In a palletizing robot, a heavily loaded pin passes through a fork and a rod's eye. It is bolted to the first ear. This part supports its free end in the second ear and sets the bearings' preload, without squeezing the fork.

Depths run inward from the second ear's outer face:
- The ear has a 60 mm bore, 50 mm long.
- A seal with a 60 mm bore runs on the part from depth 53 to 61.
- The inner ring of a 50 mm bearing must be pushed at depth 63.
- The pin is 49.97 mm in diameter, ends at depth 28 and has an M16 thread in its end. A shim, 50 mm across, goes on that end: 0.5 mm thick as drawn, and chosen for each pivot to set its preload.
- The screw is M16 x 50 with a ribbed washer 1.3 mm thick.
- The ear takes 26 kN, half of the rod's pull.
- The ear's bore should be shielded from falling dirt.
- Two per robot, 300 a year.

The part has to slide in the ear while it clamps the bearing, so I make it a flanged cup that is screwed only to the pin.

Its outside is 59.97 mm, free to slide in the 60 mm bore and smooth enough for the seal. The 50 mm bore overlaps the pin by 35 mm, 22 of them inside the ear. There the 26 kN presses with 26,000 / (50 × 22) = 24 MPa on the pin and less on the ear.

The rim meets the bearing ring at depth 63. The screw pulls the cup's floor against the shim, which fixes how far the rim advances, and so the preload. The 116 mm head covers the ear's bore but stays 1 mm off its face, so no clamping force reaches the fork.

With only 5 mm of wall round the pin, I use quenched and tempered 42CrMo4. Bore and outside are turned in one chucking to keep them concentric. The screw's head is sunk 18 mm deep.

The part in CadQuery (millimetres):

```python
"""Drive sleeve. z = 0 is the second ear's outer face and z points out of the ear, so depths are negative."""

import cadquery as cq

FIT = 0.03  # off a shaft that slides into its bore
CLEARANCE = {3: 3.4, 4: 4.5, 5: 5.5, 6: 6.6, 8: 9, 10: 11, 12: 13.5, 16: 17.5, 20: 22}
COUNTERBORE = {8: 15, 10: 18, 12: 20, 16: 26, 20: 33}
SMALL_BORE, SMALL_LAND, SMALL_SEAL = 50, 60, 8  # 32010 X, seal 60 x 80 x 8
SEAL_GAP = 2
SHIM = 0.5
FORK_FLANGE_D, FORK_FLANGE_THICK = 116, 14
EAR, FORK_GAP = 50, 3
DRIVE_PIN_LAP = 35
DRIVE_PIN_SCREW = (16, 50)
SLEEVE_GAP = 1

DRIVE_SHANK = EAR + FORK_GAP + SMALL_SEAL + SEAL_GAP
SLEEVE_FLOOR, SLEEVE_LAND, SLEEVE_RIM = DRIVE_PIN_LAP + SHIM - DRIVE_SHANK, (SMALL_LAND - FIT) / 2, FORK_FLANGE_D / 2
DRIVE_SLEEVE = [(0, SLEEVE_FLOOR), (SMALL_BORE / 2, SLEEVE_FLOOR), (SMALL_BORE / 2, 0.5 - DRIVE_SHANK), (SMALL_BORE / 2 + 0.5, -DRIVE_SHANK), (SLEEVE_LAND - 1, -DRIVE_SHANK), (SLEEVE_LAND, 1 - DRIVE_SHANK),
                (SLEEVE_LAND, SLEEVE_GAP), (SLEEVE_RIM - 0.5, SLEEVE_GAP), (SLEEVE_RIM, SLEEVE_GAP + 0.5), (SLEEVE_RIM, FORK_FLANGE_THICK - 1), (SLEEVE_RIM - 1, FORK_FLANGE_THICK), (0, FORK_FLANGE_THICK)]

result = (
    cq.Workplane("XZ")
    .polyline(DRIVE_SLEEVE)
    .close()
    .revolve(360, (0, 0), (0, 1))
    # end screw
    .faces(">Z")
    .workplane(origin=(0, 0, 0))
    .cboreHole(CLEARANCE[DRIVE_PIN_SCREW[0]], COUNTERBORE[DRIVE_PIN_SCREW[0]], 18)
)
```
